Air channel in a robot vacuum cleaner, from the fan to slots in the side. Datum: machine centre; x left as seen from below with the nose up, y rearward, z down from the top face.

- The top cover's inner face is at z = 6 and may close the channel. Beyond radius 153 it steps up to z = 2.4, but keeps seats at z = 6 for the channel's side walls. A rib on the cover, x 42 to 44, y 1 to 14, reaches down to z = 23 and shuts the channel's end above the fan outlet.
- Fan outlet: x 42, y -0.5 to 15.5, z 22 to 34 over its walls, 13 × 9 mm clear, blowing toward +x.
- Slots: in the rim at radius 162, between 21° and 37° from +x toward the rear, z 28 to 55.
- Left tyre in use: x 100 to 119, radius 35 about y 9.3, z 44. It must not rub.
- Bin bay wall: from (102, 53) by (104, 94) to (114, 108).
- Roller housing, under the channel as far as x 82: its roof climbs from z 35 at y 16 to z 32 at y 42.
- Cover bosses, 4.8 mm, ending at z 10.2, for 2.2 mm screws: (54, -4.6), (119.9, 83.5).
- The wheel well is open to the electronics above z = 40, along (97, 29), (97, 46), (124, 46). This part should close it.
- Fan pressure at most 1,600 Pa. 100,000 a year.

The way from fan to slots squeezes between the tyre and the bin. I use the cover as the channel's fourth wall, so the part is an open trough in ABS with 1.5 mm walls that leaves its mould straight, without slides.

Beside the tyre, an upright wall would have to stand well back and choke the air. I lean it by 31° instead, close to a tangent of the tyre, and it passes about 1.2 mm clear. Under the cover's rib the passage is 13 × 9.5 mm, about the same as the fan's own clear outlet of 13 × 9 mm. Just past the rib it is roughly 13 mm wide and 26 mm deep. Toward the rim the trough deepens to z = 54 to feed the slots over nearly their full height.

Two hoods drop over the cover's bosses and take the screws. A fin 1.5 mm thick runs down from the trough along the open side of the wheel well to just above z = 40, which keeps dirt from the tyre off the electronics.

The part in build123d (millimetres):

```python
"""Exhaust duct."""

import math
from functools import cache
from build123d import *

WALL = 2.4
DRAFT = 0.7
BIG, MID, SMALL, TINY = 2.9, 2.6, 2.2, 1.9  # thread-forming screws
CLEAR = {BIG: 3.3, MID: 3.0, SMALL: 2.6}
BOSS = {BIG: 6.4, MID: 5.6, SMALL: 4.8, TINY: 4.2}
RIM_R = 162.5
SPLIT = 55  # chassis meets top cover
GLASS_T = 3
TAPE_T = 0.6
CEILING = GLASS_T + TAPE_T + WALL
KEY_BOARD_Z = 10.2
VENT_TURNS = range(21, 38, 2)
ARM_X = 120
WELL_X, WELL_Y, WELL_TOP = 96.9, (-19.9, 46.2), 40  # walls of a wheel well, and where the chassis's meet the top cover's
FAN_Z = (22, 34)
EXHAUST = ((42.2, -0.7), (64, -0.7), (89, 28.7), (116, 28.7), (129, 51), (161, 53), (145, 106), (123.6, 106), (123.6, 82), (105, 60), (103.5, 51), (91, 51), (57, 15.7), (42.2, 15.7))
EXHAUST_BACK = ((58, FAN_Z[1]), (92, 30.5), (131, 30.5), (150, SPLIT - 0.6))  # its depth along the way to the vents
EXHAUST_LEAN, EXHAUST_WALL = 31, 1.5  # its front wall leans round the tyre
EXHAUST_TOWERS = ((54, -4.6), (119.9, 83.5))
CUT, KEEP = Mode.SUBTRACT, Mode.INTERSECT
ALONG_X = Plane.YZ  # sketches on it are drawn in (y, z)


def polar(at, r, turn):
    return at[0] + r * math.cos(math.radians(turn)), at[1] + r * math.sin(math.radians(turn))


def bearing(a, b):
    return math.degrees(math.atan2(b[1] - a[1], b[0] - a[0]))


def outline(points, r=0, grow=0):
    """A polygon with its corners rounded to r."""
    area = sum(a[0] * b[1] - a[1] * b[0] for a, b in zip(points, [*points[1:], points[0]]))
    wire = Wire.make_polygon([tuple(p) for p in (points if area > 0 else points[::-1])])
    face = Face(wire.offset_2d(grow, kind=Kind.INTERSECTION) if grow else wire)
    return face.fillet_2d(r + grow, face.vertices()) if r and r + grow > 0.2 else face


def oblong(x0, x1, y0, y1, r=0, grow=0):
    (x0, x1), (y0, y1) = sorted((x0, x1)), sorted((y0, y1))
    return outline([(x0 - grow, y0 - grow), (x1 + grow, y0 - grow), (x1 + grow, y1 + grow), (x0 - grow, y1 + grow)], r and r + grow)


def disc(at, d):
    return Face(Wire.make_circle(d / 2, Plane((at[0], at[1], 0))))


def band(points, t):
    """A wall t thick along a line of points."""
    ways = [bearing(a, b) for a, b in zip(points, points[1:])]
    mitres = [(ways[0], 0), *((a + ((b - a + 180) % 360 - 180) / 2, (b - a + 180) % 360 - 180) for a, b in zip(ways, ways[1:])), (ways[-1], 0)]
    left, right = ([polar(p, t / 2 / math.cos(math.radians(bend / 2)), way + side) for p, (way, bend) in zip(points, mitres)] for side in (90, -90))
    return outline(left + right[::-1])


def drawn(face, z0, z1, true=None, angle=DRAFT):
    """The face drawn from z0 to z1, narrowing by the draft on its way. It has its true size at z0, or at true."""
    way = Vector(0, 0, 1 if z1 > z0 else -1)
    solid = Solid.extrude(Pos(0, 0, z0) * face, (0, 0, z1 - z0))
    if not angle:
        return solid
    walls = [f for f in solid.faces() if abs(f.normal_at().Z) < 0.5]
    return solid.draft(walls, Plane((0, 0, z0 if true is None else true), z_dir=way), angle)


def straight(face, z0, z1):
    return drawn(face, z0, z1, angle=0)


def posts(points, d, z0, z1, true=None, angle=DRAFT):
    return [drawn(disc(p, d), z0, z1, true, angle) for p in points]


def bores(points, d, z0, z1):
    return [straight(disc(p, d), z0, z1) for p in points]


def across(face, x0, x1):
    """A (y, z) outline drawn straight along x."""
    return ALONG_X * straight(face, x0, x1)


def lengthwise(face, y0, y1, true=None, angle=DRAFT):
    """An (x, z) outline drawn along y."""
    return Plane.XZ * drawn(face, -y0, -y1, None if true is None else -true, angle)


def towers(points, screw, rim, seat):
    """Hoods that sit over screw bosses: what is added, and what is cored out."""
    way = 1 if seat > rim else -1
    return posts(points, BOSS[screw] + 4, rim, seat + way * 1.8), [*posts(points, BOSS[screw] + 0.8, rim - way, seat, true=rim), *bores(points, CLEAR[screw], seat - way, seat + way * 3)]


def exhaust_form(inset=0):
    """The exhaust duct as a solid; inset, it is the passage, which runs out at both ends and at the top."""
    way, (_, front) = sum(VENT_TURNS) / len(VENT_TURNS), EXHAUST[2]
    points = [(x - 3 * inset * (x == EXHAUST[0][0]), y) for x, y in EXHAUST]
    back = [(0, FAN_Z[1]), *EXHAUST_BACK, (200, EXHAUST_BACK[-1][1])]
    side_view = outline([(200, 0), (0, 0), *((x + 0.4 * inset * (x > 100), z - inset) for x, z in back)])
    lean = math.radians(EXHAUST_LEAN)
    y = front + inset / math.cos(lean)
    tyre_side = outline([(0, CEILING - 2), (y - 2 * math.tan(lean), CEILING - 2), (y + 28 * math.tan(lean), CEILING + 28), (0, CEILING + 28)])
    with BuildPart() as form:
        add(drawn(outline(points, grow=-inset), CEILING - inset, SPLIT, true=CEILING))
        add(Rot(0, 0, way) * lengthwise(side_view, -80, 80, angle=0), mode=KEEP)
        add(drawn(oblong(WELL_X + 1.4 - inset, EXHAUST[4][0], -10, 60), 40, 0, true=CEILING, angle=1) & across(tyre_side, 80, 140), mode=CUT)
        add(drawn(disc((0, 0), 2 * (RIM_R - WALL - 0.2 + 2 * inset)), SPLIT, 0), mode=KEEP)
    return form.part


@cache
def make_exhaust_duct():
    """A channel under the top cover, from the fan to the vents; its fin closes the left wheel's well."""
    hoods, hollows = towers(EXHAUST_TOWERS, SMALL, CEILING, KEY_BOARD_Z)
    with BuildPart() as duct:
        add([exhaust_form(), *hoods])
        add(drawn(band([(WELL_X, EXHAUST[2][1] + 0.4), (WELL_X, WELL_Y[1]), (ARM_X + 4, WELL_Y[1])], 1.5), EXHAUST_BACK[1][1] - 0.7, WELL_TOP - 0.3))
        add([exhaust_form(EXHAUST_WALL), *hollows], mode=CUT)
    return duct.part


result = make_exhaust_duct()
```
